Five of these per crankset hold two chainrings to their carrier, together with a hollow M8 x 0.75 bolt from the other side. That makes 50,000 a year.

Your nut enters from the frame side through 10 mm holes in the middle ring, the carrier and part of the outer ring. It seats in a counterbore 12.5 mm across and 1 mm deep. From that seat to the seat of the bolt's head is 10 mm, and this stack must be truly clamped. The bolt reaches as far as your seat; its thread stops 0.75 mm short of its own head.

The nut also takes the drive sideways: up to 2,400 N on the worst one. While the bolt is tightened to 6 N·m, a mechanic holds the nut with a flat blade 1 mm thick. Rain and road salt reach it.

A thin-walled sleeve with a head, in this number, is a cold-forming job: C10C steel, formed as a cup, pierced, slotted, tapped and nickel-plated.

The sleeve is 9.9 mm across, close in its 10 mm holes, so the rings cannot shift far before it bears. With the 8 mm thread inside, about 27 mm² of steel is left; 2,400 N gives 90 MPa of shear even without the bolt's help.

Its length is 8.8 mm in a 10 mm stack. The 1.2 mm left over keeps the sleeve from meeting the bolt's head before the rings are clamped, and keeps it off the bolt's thread run-out.

The head is 12 mm across and 1.3 mm thick, so it stands only 0.3 mm out of its counterbore. A slot 1.2 mm wide and 0.9 mm deep takes the blade.

CAD program (OpenSCAD, mm):

```openscad
// Sleeve nut.

$fn = 96;

SLEEVE_D = 10;
BOLT_D = 8;
HEAD_D = 12;
HEAD_T = 1.3;
HEAD_EDGE_R = 0.3;
SLEEVE_L = 8.8;
SLEEVE_PLAY = 0.1;
SLOT_W = 1.2;
SLOT_DEPTH = 0.9;

eps = 0.01;

// A flat head on z = 0, with its shank below.
module headed(head_d, head_t, shank_d, length) {
    rotate_extrude()
        polygon(concat(
            [[0, -length], [shank_d / 2, -length], [shank_d / 2, 0], [head_d / 2, 0]],
            [for (a = [0 : 5 : 90])
                [head_d / 2 - HEAD_EDGE_R + HEAD_EDGE_R * cos(a),
                 head_t - HEAD_EDGE_R + HEAD_EDGE_R * sin(a)]],
            [[0, head_t]]
        ));
}

module nut() {
    difference() {
        headed(HEAD_D, HEAD_T, SLEEVE_D - SLEEVE_PLAY, SLEEVE_L);
        translate([0, 0, -SLEEVE_L - eps])
            cylinder(d = BOLT_D, h = SLEEVE_L + HEAD_T + 2 * eps);
    }
}

module slot() {
    translate([-HEAD_D, -SLOT_W / 2, HEAD_T - SLOT_DEPTH])
        cube([2 * HEAD_D, SLOT_W, SLOT_DEPTH + eps]);
}

difference() {
    nut();
    slot();
}
```
